- Closes the hull where a drive shaft leaves through the side wall, and holds the shaft's rotary seal.
- Datum: the wall's outer face and the shaft's axis. The wall is 3 mm sheet with an 80.2 mm hole. The reducer's 80 mm pilot comes through it and stands 3 mm proud.
- Four M10 screws on a 100 mm circle go from outside into the reducer and clamp the wall. Sealing washers, 16 mm across, lie under their heads.
- The shaft is 35 mm, ground for a seal from 3 to 15 mm outside the wall. Seal: 35 x 47 x 7 mm.
- A coupling 70 mm across begins 18.5 mm from the wall, and the corner of an air duct on the wall lies 69 mm from the axis.
- Mud and standing water outside. The carrier bears the screws' clamping force but no shaft load.
- 400 a year.

The seal has to run true to the shaft, so I centre the carrier on the reducer's pilot and not on the sheet's loose hole. The register is 80.05 mm wide and 4 mm deep; the pilot fills 3 mm of it, so the carrier seats on the wall.

The seal's seat is 46.98 mm across and 7 mm deep, against a 3 mm shoulder. The seal's rubber case is made 0.15 to 0.30 mm over its nominal 47 mm, so the seat grips it by 0.17 to 0.32 mm. It lies 7 to 14 mm from the wall, inside the ground length of the shaft.

Water could also creep along the wall. A recess 1.9 mm deep at the rim takes a 118 x 2.5 mm O-ring and squeezes it by 24 %. It lies outside the four 10.5 mm screw holes, whose own leak path ends at the sealing washers.

The piece is round throughout, so it is turned and then drilled. In aluminium it weighs 0.35 kg; steel would be about 1 kg for no gain, as no shaft load passes through. It is 126 mm across and 14 mm thick, and is powder coated. The bores, the side toward the wall and the sealing washers' seats are masked first: powder 0.06 mm thick or more would close the register to 79.93 mm or less, and it would not go over the 80 mm pilot.

The part in build123d (millimetres):

```python
"""Seal carrier. It is centred by the reducer's pilot, and the reducer's screws clamp the hull's wall between the two; an O-ring lies in its rim"""

import math
from build123d import *

BASE = (Align.CENTER, Align.CENTER, Align.MIN)


def sin(angle):
    return math.sin(math.radians(angle))


def cos(angle):
    return math.cos(math.radians(angle))


def polar(radius, angle, centre=(0, 0)):
    return centre[0] + radius * cos(angle), centre[1] + radius * sin(angle)


PRESS = 0.02
SEAL = (35, 47, 7)
REDUCER_PILOT = (80, 6)
REDUCER_PCD = 100
CARRIER_D = 126
CARRIER_T = 14
CARRIER_HOLE = 10.5
O_RING, O_RING_SEAT = (118, 2.5), 1.9


def outline(points, radius=0):
    with BuildSketch() as shape:
        Polygon(*points, align=None)
        if radius:
            fillet(shape.vertices(), radius)
    return shape.sketch


def half_section(points):
    """The half section (radius, z) of a round piece."""
    return Plane.XZ * outline(points)


def drill(points, way, diameter, depth):
    """Holes that start at the points and run along a direction, in the piece that is being built."""
    with Locations(*[Plane(point, z_dir=way).location for point in points]):
        Cylinder(diameter / 2, depth, align=BASE, mode=Mode.SUBTRACT)


def stepped(steps, bores=(), edge=0.5):
    """A turned outline from steps (diameter, from, to) and bores, both listed along z; every outside corner has a lead-in."""
    points = [(d / 2, z) for d, *span in steps for z in span]
    points += [(d / 2, z) for d, *span in reversed(bores) for z in reversed(span)] or [(0, steps[-1][2]), (0, steps[0][1])]
    profile = []
    for before, corner, after in zip(points[-1:] + points, points, points[1:] + points[:1]):
        come, go = Vector(corner) - Vector(before), Vector(after) - Vector(corner)
        if come.cross(go).Z > 0 and corner[0] > 0 and min(come.length, go.length) > 1.9 * edge:
            profile += [tuple(Vector(corner) - come.normalized() * edge)[:2], tuple(Vector(corner) + go.normalized() * edge)[:2]]
        else:
            profile.append(corner)
    return profile


REDUCER_SCREWS = [polar(REDUCER_PCD / 2, 45 + 90 * k) for k in range(4)]
CARRIER_PROFILE = stepped([(O_RING[0], 0, O_RING_SEAT), (CARRIER_D, O_RING_SEAT, CARRIER_T)],
                          [(REDUCER_PILOT[0] + 0.05, 0, 4), (SEAL[0] + 6, 4, CARRIER_T - SEAL[2]), (SEAL[1] - PRESS, CARRIER_T - SEAL[2], CARRIER_T)])

with BuildPart() as carrier:
    revolve(half_section(CARRIER_PROFILE), Axis.Z)
    drill([(x, y, 0) for x, y in REDUCER_SCREWS], (0, 0, 1), CARRIER_HOLE, CARRIER_T)

result = carrier.part
```
